Sheets of this shape, 320 to a motor, make the 160 mm iron core of a three-phase servo motor stator. Inside turns a six-pole magnet rotor, 89 mm across at its widest, which puts about 0.85 T into the gap; outside, an aluminium housing bored to 144.0 mm must grip the core up to 125 °C. The winding has 36 equal coil sides, each of 36 wires of 1 mm with a 0.25 mm liner, fed in from the bore. Peak torque is 50 Nm at 1500 rpm or less, and the rotor must not feel detents from the core's outside. The sheets have to be joined into a solid core before winding. That makes 96,000 sheets a year.

At 96,000 a year a progressive die is the natural choice, in 0.5 mm M400-50A. The bore is 90 mm, 0.5 mm clear of the rotor's widest part all round. Thirty-six slots leave parallel teeth 4.2 mm wide, which carry 0.85 × 7.85 / 4.2 = 1.6 T. The slots reach 62 mm radius, leaving about 10 mm of back iron. Their mouths are 2.2 mm, enough for a 1 mm wire and narrow enough to keep the wedge in.

Nine notches, 1.1 mm deep, take the weld seams on the back. Each lies behind a tooth, where there is iron to spare, and nine is out of step with six poles, so their effect on the rotor largely cancels. The outside finishes at 144.2 mm, ground as a welded stack. That 0.2 mm of interference covers the aluminium's extra growth of 0.17 mm between 20 and 125 °C.

The part in FreeCAD (millimetres):

```python
"""Stator lamination."""

from math import cos, pi, tan

import FreeCAD as App
import Part
from FreeCAD import Vector

LEAD = 1
STATOR_D, STATOR_BORE = 144, 90
STATOR_SHRINK = 0.2  # all along the stack: it drops into the housing at 170 C, and is gripped up to a housing of 125 C
SHEET = 0.5
SLOTS, TOOTH_W, SLOT_MOUTH, SLOT_FILLET = 36, 4.2, 2.2, 1.5
LIP_R, WEDGE_R, SLOT_R = 45.8, 46.4, 62  # radii along a slot
WELD_NOTCHES, WELD_NOTCH_R, WELD_NOTCH_DEPTH = 9, 2, 1  # shallow and out of step with the poles, so that they don't cog

ORIGIN, AXIS = Vector(0, 0, 0), Vector(0, 0, 1)


def slot_half(radius):
    """Half a slot's width between two teeth with parallel sides."""
    return radius * tan(pi / SLOTS) - TOOTH_W / 2 / cos(pi / SLOTS)


def both_sides(corners):
    """Corners on the +y side, outward, completed by their mirror image."""
    return [(x, -y) for x, y in corners] + corners[::-1]


SLOT_OUTLINE = both_sides([(STATOR_BORE / 2 - LEAD, SLOT_MOUTH / 2), (LIP_R, SLOT_MOUTH / 2), (WEDGE_R, slot_half(WEDGE_R)), (SLOT_R, slot_half(SLOT_R))])
WELD_NOTCH_ANGLES = [180 / SLOTS + 360 / WELD_NOTCHES * k for k in range(WELD_NOTCHES)]

points = [Vector(x, y, 0) for x, y in SLOT_OUTLINE]
slot = Part.Face(Part.makePolygon(points + points[:1])).extrude(Vector(0, 0, SHEET))
# the two upright edges at the bottom of the slot
corners = [e for e in slot.Edges if e.CenterOfMass.x > SLOT_R - 0.01 and abs(e.CenterOfMass.z - SHEET / 2) < 0.01]
slot = slot.makeFillet(SLOT_FILLET, corners)
notch = Part.makeCylinder(WELD_NOTCH_R, SHEET, Vector(STATOR_D / 2 - WELD_NOTCH_DEPTH + WELD_NOTCH_R, 0, 0))

# turned so that the seam of the rim falls in a weld notch
disc = Part.makeCylinder((STATOR_D + STATOR_SHRINK) / 2, SHEET).rotated(ORIGIN, AXIS, WELD_NOTCH_ANGLES[0])
lamination = disc.cut(Part.makeCylinder(STATOR_BORE / 2, SHEET))
slots = [slot.rotated(ORIGIN, AXIS, 360 / SLOTS * k) for k in range(SLOTS)]
notches = [notch.rotated(ORIGIN, AXIS, angle) for angle in WELD_NOTCH_ANGLES]
lamination = lamination.cut(slots + notches).removeSplitter()

result = lamination
Part.show(result)
```
